This deck carries the computer, two circuit boards and two loudspeakers of a serving robot, about 1 kg in all, and lies in a round plastic dish of 227.5 mm inner radius. From the robot's axis, with x to the rear, it is clamped at (±85, ±85) between 17 mm hexagon posts and 15 mm spacers on M8 studs; the feet of the boards, 10 mm above its underside, are at (2, ±65), (102, ±65), (±50, -115) and (±50, -175), and those of the computer and speakers, 5 mm above its underside, at (-108, ±62), (-28, ±62), (-135, ±148) and (-75, ±148), all for M3 screws driven from above. The speakers play downward at (-105, ±148), two 40 mm cable tubes come up at (135, ±45), and two lamp leads, whose grommets need 14 mm holes, at (33, ±187); 1,000 are needed a year, for dry indoor use.

With 1 kg on it and four posts clamping it, strength doesn't size this deck. What counts is that sixteen feet can be screwed from above, because once it is in place nobody reaches its underside.

I therefore use press-in standoffs, all in the same 4.2 mm hole. They need ductile sheet that flows round them, and 2 mm galvanised steel does that. The zinc also saves painting, which would clog the holes.

It stays a flat disc of 226 mm radius, which drops into the dish with 1.5 mm to spare. Laser cutting makes it with no tool, the sixteen seats included: the standoffs hold by the sheet that flows into their groove, not by a press fit, so a tolerance of +0.08 mm on the hole will do, and the laser keeps that in 2 mm sheet without reaming.

The other holes are 9 mm for the studs, 41 mm round the cable tubes, 44 mm under the speakers and 14 mm for the grommets.

The model, in OpenSCAD:

```openscad
// Electronics deck, drawn where it stands in the robot: z = 0 is the floor, 236 below the deck's underside.

$fn = 96;

WALL = 3;
SLOT_TOP = 233;
CLEAR_8 = 9;  // ISO 273 medium clearance hole
POST_AT = 85;
DECK_R = 226;
BOARD_DECK_Z = SLOT_TOP + WALL;
SHEET_T = 2;
CHIMNEY_AT = [135, 45];
CHIMNEY_D = 40;
SPEAKER_AT = [-105, 148];
SPEAKER_HOLE = 44;
SPEAKER_EARS = 60;
STRIP_R = 218;
COMPUTER_X = -68;
COMPUTER_SCREWS = [80, 124];
BOARD_MARGIN = 5;
POWER_AT = [52, 0];
POWER_BOARD = [110, 140];
CONTROL_AT = [0, -145];
CONTROL_BOARD = [110, 70];
SIDES = [-1, 1];

// The four mirror images of a point about a centre.
function corners(x, y, at = [0, 0]) =
    [for (i = SIDES, j = SIDES) at + [i * x, j * y]];

// Four holes on a rectangle of that size.
function grid(size, at = [0, 0]) = corners(size[0] / 2, size[1] / 2, at);

// Points on a circle, at angles from the front toward the left side.
function around(radius, angles) =
    [for (a = angles) [-radius * cos(a), -radius * sin(a)]];

// Round holes, to be cut from a 2D profile.
module holes(points, diameter) {
    for (p = points)
        translate(p) circle(d = diameter);
}

LEAD_HOLE = 14;
POSTS = corners(POST_AT, POST_AT);
CHIMNEYS = [for (s = SIDES) [CHIMNEY_AT[0], s * CHIMNEY_AT[1]]];
SPEAKERS = [for (s = SIDES) [SPEAKER_AT[0], s * SPEAKER_AT[1]]];
STRIP_LEADS = around(STRIP_R - 28, [100, -100]);
COMPUTER_FEET = grid(COMPUTER_SCREWS, [COMPUTER_X, 0]);
SPEAKER_FEET = [for (p = SPEAKERS, k = SIDES) p + [k * SPEAKER_EARS / 2, 0]];
DECK_NUTS = concat(COMPUTER_FEET, SPEAKER_FEET);

function board_holes(size, at = [0, 0]) =
    grid([for (v = size) v - 2 * BOARD_MARGIN], at);

STANDOFFS = concat(board_holes(POWER_BOARD, POWER_AT), board_holes(CONTROL_BOARD, CONTROL_AT));
STANDOFF_D = 4.2;

module electronics_deck() {
    translate([0, 0, BOARD_DECK_Z])
        linear_extrude(height = SHEET_T)
            difference() {
                circle(r = DECK_R, $fn = 360);
                holes(SPEAKERS, SPEAKER_HOLE);
                holes(CHIMNEYS, CHIMNEY_D + 1);
                holes(POSTS, CLEAR_8);
                holes(STRIP_LEADS, LEAD_HOLE);
                holes(concat(STANDOFFS, DECK_NUTS), STANDOFF_D);
            }
}

electronics_deck();
```
